A portable fire monitor has two inlet branches. This ring joins a hose to a branch and must turn freely while the hose is screwed on.

Distances run outward from the shoulder on the branch.
1. The branch ends in a spigot 87.8 mm across and 32.5 mm long. It has a groove 85.3 mm across, from 12.4 to 15.0 mm, for a 2.5 mm square retaining wire that is fed in from outside.
2. A valve seat with an 87 mm flange lies on the spigot's end. Its outer face is at 36.5 mm, carries the hose gasket and must stay trapped.
3. The hose side has a 2.5 inch NH male thread: 77.9 mm, pitch 3.387 mm. The body behind it starts at 60.5 mm.
4. Water at 16 bar over the 88 mm joint pulls with 9.7 kN.
5. Crews tighten it with a hook spanner, wet and in gloves.
6. 600 are needed a year.

The ring must hold 9.7 kN, yet turn by hand. I turn it from 6061-T6 tube and powder coat the outside only. The bore, wire groove, shoulder and thread are masked: a coat is 0.06 to 0.1 mm thick, and the bore has only 0.1 mm a side on the spigot.

- **Wire groove:** the 88 mm bore has a groove 90.7 mm across and 2.65 mm wide, so the wire lies half in each piece. It bears on about 313 mm² of the collar, which gives 31 MPa.
- **Window:** a milled slot, 24 × 3.2 mm, opens the groove from outside, and the wire is wound in through it.
- **Shoulder:** it stands 0.2 mm clear of the valve seat's flange. The seat is trapped, but the collar still turns.
- **Thread:** 13.8 mm long, about four turns, behind a 7 mm relief where the tool runs out.
- **Rim:** the body is 98 mm across and the rim 108 mm. Sixteen round notches in the rim give the hook spanner a hold every 22.5 degrees.

CAD program (FreeCAD, mm):

```python
"""Swivel collar. z runs outward from its inner end, which lies 0.5 mm outward of the branch's shoulder."""

import FreeCAD as App
import Part
from FreeCAD import Vector

NH_D = 77.9
NH_RELIEF = 80
BRANCH_SPIGOT = 88
COLLAR_D, COLLAR_L, COLLAR_RIM, COLLAR_RIM_W, COLLAR_NOTCHES = 98, 57, 108, 9, 16
WIRE_Z = 12
WIRE_GROOVE_W = 2.65
COLLAR_GROOVE = 90.7
WINDOW_L, WINDOW_W, WINDOW_ANGLE = 24, 3.175, 180  # through which the wire is wound in
SEAT_END = 36

ORIGIN, Z_AXIS = Vector(0, 0, 0), Vector(0, 0, 1)


def profile(*corners):
    """Half section of a round piece. A corner is (diameter, z), with a chamfer as a third figure."""
    ends = [Vector(c[0] / 2, 0, c[1]) for c in corners]
    points = []
    for i, corner in enumerate(corners):
        if len(corner) == 3:
            before = (ends[i - 1] - ends[i]).normalize()
            after = (ends[(i + 1) % len(ends)] - ends[i]).normalize()
            points += [ends[i] + before * corner[2], ends[i] + after * corner[2]]
        else:
            points.append(ends[i])
    return Part.Face(Part.makePolygon(points + points[:1]))


NOTCH_D, NOTCH_CIRCLE = 9.525, COLLAR_RIM + 2
WINDOW_DEPTH = 7.5


def collar_blank():
    rim, land = COLLAR_L - COLLAR_RIM_W, SEAT_END + 0.2
    return profile((BRANCH_SPIGOT, 0, 1), (COLLAR_D, 0, 1), (COLLAR_D, rim), (COLLAR_RIM, rim, 1.5), (COLLAR_RIM, COLLAR_L, 1.5), (NH_D, COLLAR_L, 1), (NH_D, land + 7), (NH_RELIEF, land + 7),
                   (NH_RELIEF, land), (BRANCH_SPIGOT, land),
                   (BRANCH_SPIGOT, WIRE_Z + WIRE_GROOVE_W), (COLLAR_GROOVE, WIRE_Z + WIRE_GROOVE_W), (COLLAR_GROOVE, WIRE_Z), (BRANCH_SPIGOT, WIRE_Z))


def window():
    """A slot from WINDOW_DEPTH below the collar's outside to well clear of it."""
    x, z = COLLAR_D / 2 - WINDOW_DEPTH, WIRE_Z + WIRE_GROOVE_W / 2
    r = WINDOW_W / 2
    h = WINDOW_L / 2 - r
    outline = [
        Part.LineSegment(Vector(x, -h, z - r), Vector(x, h, z - r)),
        Part.Arc(Vector(x, h, z - r), Vector(x, h + r, z), Vector(x, h, z + r)),
        Part.LineSegment(Vector(x, h, z + r), Vector(x, -h, z + r)),
        Part.Arc(Vector(x, -h, z + r), Vector(x, -h - r, z), Vector(x, -h, z - r)),
    ]
    slot = Part.Face(Part.Wire([line.toShape() for line in outline]))
    return slot.extrude(Vector(2 * WINDOW_DEPTH, 0, 0)).rotated(ORIGIN, Z_AXIS, WINDOW_ANGLE)


collar = collar_blank().revolve(ORIGIN, Z_AXIS, 360)

# notches for a hook spanner
notch = Part.makeCylinder(NOTCH_D / 2, COLLAR_RIM_W, Vector(NOTCH_CIRCLE / 2, 0, COLLAR_L - COLLAR_RIM_W))
collar = collar.cut([notch.rotated(ORIGIN, Z_AXIS, i * 360 / COLLAR_NOTCHES) for i in range(COLLAR_NOTCHES)])

collar = collar.cut(window())

result = collar
Part.show(result)
```
